- The visible panel above the lidar slot of a robot's base. It wraps round the front and both front corners.
- Datum: base centre on the floor, y back, z up.
- It continues the base's outside: 520 mm wide, front face at y = -305, corner radius 56.
- Below, the slot must stay open up to z = 206. A 2.28 mm aluminium roof plate lies at 206 to 208.3 and carries the panel from inside.
- Above, a lid begins at z = 249. Behind, the side walls begin at y = -164.
- A depth camera looks out at x = 0, z = 223. Its case is 84 × 22 mm, its outermost eyes end at x = ±32, and its glass lies 2 mm behind the front face.
- A light at each front corner shines forward and sideways. It needs 23 mm of height about z = 226.5, from x = ±178 round to y = -237.
- Knocks from feet and trolleys are taken by a bumper lower down. 100 a year.

A band with two round corners and three openings suits sheet metal: everything is cut flat, then the corners are rolled to 56 mm. I take 5052-H32 at 1.9 mm, which rolls and welds well.

The band runs from z = 206 to 248.7 and stops at y = -164.3. That leaves 0.3 mm to the lid and to each side wall, so that coated edges don't rub.

The camera window is a round-ended slot of 80 × 17 mm. It is smaller than the camera's case, so it hides the case's edge, yet it clears the outer eyes by 8 mm a side. The case's edge therefore needs room behind the sheet. With the glass 2 mm behind the front face, a 1.9 mm sheet leaves it 0.1 mm, and powder coat and the pull of the weld use that up. So I ask the designer of the camera's bracket to set the camera 1 mm further back. The gap is then 1.1 mm, and the outer eyes still see 69° outward past the window's ends. The light windows are 23 mm high with round ends. Metal strips of 9 mm below and 10.7 mm above them keep the band in one piece through the roll.

The panel is welded to the roof plate from behind, where the bead is hidden, and then powder-coated black.

The part in FreeCAD (millimetres):

```python
"""Upper fascia."""

import FreeCAD as App
import Part
from FreeCAD import Vector

CAMERA_WINDOW = (88, 25)
BASE = (520, 610)
BASE_R = 56
BASE_SHEET = 1.9
FASCIA = (115, 249)
FASCIA_END = -164
SLOT = (154, 206)
SHEET_GAP = 0.3
LENS = (215, 238)
LENS_ENDS = (178, 237)
BASE_CAMERA = (-278, 223)  # y of its back, as asked of the bracket: 1.1 between glass and sheet; z of its middle


def oblong(a, b, r):
    """Two upright circles about a and b, level with each other, and the tangents between them."""
    along = (b - a).normalize() * r
    up = Vector(0, 0, r)
    edges = [
        Part.Arc(a + up, a - along, a - up).toShape(),
        Part.LineSegment(a - up, b - up).toShape(),
        Part.Arc(b - up, b + along, b + up).toShape(),
        Part.LineSegment(b + up, a + up).toShape(),
    ]
    return Part.Face(Part.Wire(edges))


def rounded_box(width, depth, radius, z0, z1):
    box = Part.makeBox(width, depth, z1 - z0, Vector(-width / 2, -depth / 2, z0))
    return box.makeFillet(radius, [e for e in box.Edges if e.BoundBox.ZLength > 1])


CORNER = (BASE[0] / 2 - BASE_R, BASE[1] / 2 - BASE_R)


def base_band(outside, inside, z0, z1):
    """The base's outline between two offsets from the wall's face."""
    outer, inner = [rounded_box(BASE[0] + 2 * d, BASE[1] + 2 * d, BASE_R + d, z0, z1) for d in (outside, inside)]
    return outer.cut(inner)


def lens_window():
    """Round the corner at +x -y."""
    r, (x, y) = (LENS[1] - LENS[0]) / 2, LENS_ENDS
    z = sum(LENS) / 2
    front = oblong(Vector(x + r, -CORNER[1], z), Vector(BASE[0], -CORNER[1], z), r)
    side = oblong(Vector(CORNER[0], -y - r, z), Vector(CORNER[0], -BASE[1], z), r)
    window = front.extrude(Vector(0, -2 * BASE_R, 0)).fuse(side.extrude(Vector(2 * BASE_R, 0, 0)))
    return window.removeSplitter()


def front_band(low, high, windows):
    band = base_band(0, -BASE_SHEET, low, high)
    y = FASCIA_END - SHEET_GAP
    back = Part.makeBox(598, 399 - y, 299, Vector(-299, y, 0))
    for tool in [back, *windows]:
        band = band.cut(tool)
    return band.removeSplitter()


def base_camera_window(y):
    wide, tall = (size - 8 for size in CAMERA_WINDOW)
    x = (wide - tall) / 2
    return oblong(Vector(-x, y, BASE_CAMERA[1]), Vector(x, y, BASE_CAMERA[1]), tall / 2)


def make_upper_fascia():
    lens = lens_window()
    windows = [
        lens,
        lens.mirror(Vector(0, 0, 0), Vector(1, 0, 0)),
        base_camera_window(3 - BASE[1] / 2).extrude(Vector(0, -9, 0)),
    ]
    return front_band(SLOT[1], FASCIA[1] - SHEET_GAP, windows)


result = make_upper_fascia()
Part.show(result)
```
